We make 50,000 fixed-volume pipettes a year, and each needs one piston. It moves air through an O-ring that stands still. Heights count from the floor of the ring's groove, with the button at rest.

- The ring is 3.5 × 1 mm EPDM, greased with silicone, in a groove of 5.15 mm bore and 1.2 mm height. It must seal at rest and throughout the stroke.
- Above the groove the piston runs in a guide of 3.65 mm bore. Below it lies a chamber that narrows to 3.6 mm at −16 mm, where it ends.
- An acetal head drives the piston. Its blind bore, 3.43 ±0.035 mm, runs from 79 up to 87 mm.
- The travel is 13.5 mm downward, of which the first 10.5 mm must sweep 101 µl.
- The ring drags with an estimated 0.85 N, either way.
- The piston meets vapour from watery and alcoholic samples.
- The whole pipette should weigh 65 g, so weight counts.

A rubber ring runs along this piston, so the surface matters most: it must be smooth and parallel. A plain pin without a shoulder can be fed straight through a centreless grinder and then polished. The lathe first faces the ends and turns their lead-ins. 316 stainless steel resists the damp vapour.

- **Diameter, 3.5 mm:** 9.62 mm² × 10.5 mm = 101 µl. In the head's bore it is a press fit of 0.035 to 0.105 mm, which needs no other fastening against 0.85 N.
- **Length, 89 mm:** from the bottom of the head's bore at 87 mm to −2 mm. At rest the full diameter already starts 0.9 mm below the groove. Fully pressed, the nose stops 0.5 mm short of the chamber's end.
- **Nose:** it tapers to 2.7 mm over 1.1 mm. The ring in its groove leaves 5.15 − 2 = 3.15 mm open, so no edge cuts it.
- **Top end:** it tapers to 2.9 mm, to start in the head.

The price is weight: 856 mm³ × 0.008 g = 6.8 g.

The model, in OpenSCAD:

```openscad
// Piston, nose down. Its nose's end is at z = 0, which at rest lies 2 mm below the floor of the ring's groove.

$fn = 96;

piston_d = 3.5;
piston_len = 89;
piston_nose = [0.4, 1.1];  // lead-ins, deep and long
piston_heel = [0.3, 0.8];

module piston() {
    r = piston_d / 2;
    rotate_extrude()
        polygon([
            [0, 0],
            [r - piston_nose[0], 0],
            [r, piston_nose[1]],
            [r, piston_len - piston_heel[1]],
            [r - piston_heel[0], piston_len],
            [0, piston_len]
        ]);
}

piston();
```
